In a launcher's eddy-current brake, 24 block magnets (20 × 25 × 5 mm) have to be held in two facing rows at 22.5 mm pitch in an 18 mm gap between steel yokes, while a copper fin 2 mm thick and 41 mm high flies through the middle at 17 m/s, up to 2 mm off centre. The piece covers half of a slot, 270 mm from its middle to the last magnet; from that middle and the magnets' mid-height, 16 mm spacers cross the gap at 45, 135 and 225 mm, 36.5 mm down, M5 screw heads reach in 16.5 mm above them, and a 12 mm switch looks in at 286 mm. It works outdoors in dust and sun, 160 are needed a year, and the magnets go in from above, after the yokes are bolted together.

The liner stands still with the magnets, in a strong but steady field. It must not be magnetic, or it would lead the flux past the fin; whether it conducts hardly matters. PA12 is not magnetic, and sintering makes 24 thin-walled pockets without a tool.

Each pocket is open to its yoke and at the top, so a magnet slides down alone and is drawn against the steel. It has 0.4 mm of play in length, and 2.1 mm walls part it from neighbours that pull at it. A 0.8 mm skin stands between magnet and fin. Across the gap the sum is 2 + 2 × (2.1 + 0.8 + 5.1) = 18 mm, which gives the fin 2.1 mm a side.

Beyond the last magnet a 30 mm funnel opens the slot from 6.2 to 15 mm, to lead the fin in.

The slot has no floor. The two walls are joined only by three eyes round the spacers, well below the fin, so grit falls through. The eyes also locate the liner. Holes of 9.5 mm clear the screw heads, and one of 13 mm lets the switch see the fin.

The model, in build123d:

```python
"""Magnet liner. Half of one slot, from its middle along y; its eyes hold the spacers. The yokes are bolted up empty; then each magnet slides down
into its own pocket, where a skin keeps it from the fin and from its partner. The funnel leads the fin in, and dirt falls through.
The magnets' mid-height lies at z = -84."""

import math
from build123d import *

MAGNET = (20, 25, 5)  # along the rail, upright, thick; neighbours alternate, and facing ones attract
MAGNET_COUNT, MAGNET_PITCH, MAGNET_Z = 24, 22.5, -84  # in each full row; this piece holds half of two facing rows
FIN_T = 2
FIN_HEIGHT = 41
FIN_Z = (MAGNET_Z - FIN_HEIGHT / 2, MAGNET_Z + FIN_HEIGHT / 2)
FIN_PLAY, FIN_FLOOR = 2.1, 8  # on each side, and below; at setting-up, 2 mm strips on both sides centre the fin
LINER_POCKET, LINER_SKIN, LINER_FUNNEL, LINER_EYE = MAGNET[2] + 0.1, 0.8, 30, 20
BRAKE_HALF = MAGNET_COUNT * MAGNET_PITCH / 2
YOKE_HEIGHT = 33
YOKE_GAP = FIN_T + 2 * (FIN_PLAY + LINER_SKIN + LINER_POCKET)
YOKE_Z = (MAGNET_Z - YOKE_HEIGHT / 2, MAGNET_Z + YOKE_HEIGHT / 2)
YOKE_LEG_COUNT = 6
YOKE_SPACER = (5.3, 16, YOKE_GAP)
YOKE_LEGS = [(2 * k + 1) * BRAKE_HALF / YOKE_LEG_COUNT - BRAKE_HALF for k in range(YOKE_LEG_COUNT)]
YOKE_BOLT_Z, YOKE_TIE_Z = -104, FIN_Z[0] - FIN_FLOOR - YOKE_SPACER[1] / 2
CUT_OFF_AT = BRAKE_HALF + 16
CUT_OFF_D = 12
X = Vector(1, 0, 0)
ON_END = (Align.CENTER, Align.CENTER, Align.MIN)


def at(origin, z, x=None):
    """The place at origin whose z axis is z."""
    return Location(Plane(origin=origin, z_dir=z, x_dir=x))


def both_halves(half):
    return [*half, *((-x, y) for x, y in half[::-1])]


def block(x0, x1, y0, y1, z0, z1, mode=Mode.ADD):
    with Locations(((x0 + x1) / 2, (y0 + y1) / 2, (z0 + z1) / 2)):
        Box(abs(x1 - x0), abs(y1 - y0), abs(z1 - z0), mode=mode)


def boss(start, direction, d, length, mode=Mode.ADD):
    with Locations(at(start, direction)):
        Cylinder(d / 2, length, align=ON_END, mode=mode)


def bore(start, direction, d, length):
    boss(start, direction, d, length, Mode.SUBTRACT)


def outline(corners, radius=0, holes=(), windows=(), plane=Plane.XY):
    """A polygon with round corners (x, y, and its own radius if it has one), less holes (x, y, d) and windows (corners, radius)."""
    radii = {tuple(c[:2]): c[2] if len(c) > 2 else radius for c in corners}
    with BuildSketch(plane) as sketch:
        Polygon(*radii, align=None)
        for r in sorted(set(radii.values()) - {0}):
            fillet([v for v in sketch.vertices() if any(q == r and math.dist((v.X, v.Y), c) < 1e-4 for c, q in radii.items())], r)
        for window in windows:
            add(outline(*window), mode=Mode.SUBTRACT)
        for x, y, d in holes:
            with Locations((x, y)):
                Circle(d / 2, mode=Mode.SUBTRACT)
    return sketch.sketch


def prism(corners, start, end, radius=0, plane=Plane.XY, mode=Mode.ADD):
    extrude(outline(corners, radius, plane=plane.offset(start)), amount=end - start, dir=plane.z_dir, mode=mode)


YOKE_BOLT_HOLES = [(y, YOKE_BOLT_Z) for y in YOKE_LEGS if y > 0]

half, (low, high), end = YOKE_GAP / 2, YOKE_Z, BRAKE_HALF + LINER_FUNNEL
gap = FIN_T / 2 + FIN_PLAY
with BuildPart() as liner:
    block(-half, half, 0.25, end, low, high)
    for y, z in YOKE_BOLT_HOLES:
        block(-half, half, y - LINER_EYE / 2, y + LINER_EYE / 2, YOKE_TIE_Z, low)
        boss((-half, y, YOKE_TIE_Z), X, LINER_EYE, YOKE_GAP)
        bore((-half, y, YOKE_TIE_Z), X, YOKE_SPACER[1] + 0.4, YOKE_GAP)
        bore((-half, y, z), X, 9.5, YOKE_GAP)  # room for the head or tip of a screw that holds the yokes
    prism(both_halves([(gap, 0), (gap, BRAKE_HALF), (half - 1.5, end)]), YOKE_TIE_Z - 3, high, mode=Mode.SUBTRACT)
    with BuildSketch(Plane.XY.offset(MAGNET_Z - MAGNET[1] / 2)):
        with Locations((0, BRAKE_HALF / 2)):
            with GridLocations(YOKE_GAP, MAGNET_PITCH, 2, MAGNET_COUNT // 2):
                Rectangle(2 * LINER_POCKET, MAGNET[0] + 0.4)
    extrude(amount=YOKE_HEIGHT, mode=Mode.SUBTRACT)
    bore((-half, CUT_OFF_AT, MAGNET_Z), X, CUT_OFF_D + 1, YOKE_GAP)

result = liner.part
```
